Each landing leg of a 77 kg spray drone ends in a vertical round tube, 25 mm outside, that must be held under a frame beam and come out for repair. We need 160 of these holders a year.

Datum: the leg's axis where it meets the underside of the deck plate. Above the plate runs a beam 30 mm wide, fore and aft. Two M5 screws come down through it on its centre line, 22 mm ahead of and behind the axis, and reach 11 mm below the datum. The leg starts to bend away outward well below, so keep the holder within 90 mm of the plate. The tube has a 5.5 mm fore-and-aft cross hole 48 mm below the datum.

A hard landing pushes up with 380 N at a point 158 mm outboard and up to 168 mm fore or aft of the axis. Expect mud and spray.

The offset load tips the holder sideways with 380 × 0.158 = 60 N m and lengthways with 64 N m. Sideways, the screws have only half the beam's width to pull against: 60/0.015/2 = 2 kN each. The lengthways moment adds about 1.2 kN to one of them, still well inside an M5 stainless screw.

So I mill flange and sleeve from one piece of 6061-T6, with no weld to soften the corner. The flange is 60 × 34 mm and 13 mm thick, tapped M5 right through so that all 11 mm of screw engages.

The sleeve reaches 78 mm down, which spreads the tube's moment over a long bore. It is 32 mm outside with a 25.4 mm bore, leaving a 3.3 mm wall and 0.4 mm of clearance for the painted tube. A 5.5 mm cross hole takes the bolt that retains the leg. The mouth is chamfered, and the part is anodised.

The model, in CadQuery:

```python
"""Leg socket."""

import cadquery as cq

CLEAR = {3: 3.4, 4: 4.5, 5: 5.5, 6: 6.6}  # clearance holes
SOCKET_D, SOCKET_BORE, SOCKET_L, SOCKET_PIN = 32, 25.4, 78, 48
SOCKET_FLANGE, SOCKET_BOLT = (60, 34, 13, 8), 22

length, width, thick, corner = SOCKET_FLANGE
socket = (
    cq.Workplane("XY")
    .workplane(offset=-thick)
    .box(length, width, thick, centered=(True, True, False))
    .edges("|Z")
    .fillet(corner)
)
tube = cq.Workplane("XY", origin=(0, 0, -SOCKET_L)).circle(SOCKET_D / 2).extrude(SOCKET_L - thick)
socket = (
    socket.union(tube)
    .faces(">Z")
    .workplane(origin=(0, 0, 0))
    .hole(SOCKET_BORE)
    .faces("<Z")
    .edges()
    .chamfer(0.8)
    .faces(">Z")
    .workplane(origin=(0, 0, 0))
    .pushPoints([(-SOCKET_BOLT, 0), (SOCKET_BOLT, 0)])
    .hole(5, thick)
)
pin = (
    cq.Workplane("YZ", origin=(0, 0, -SOCKET_PIN))
    .circle(CLEAR[5] / 2)
    .extrude(SOCKET_D, both=True)
)

result = socket.cut(pin)
```
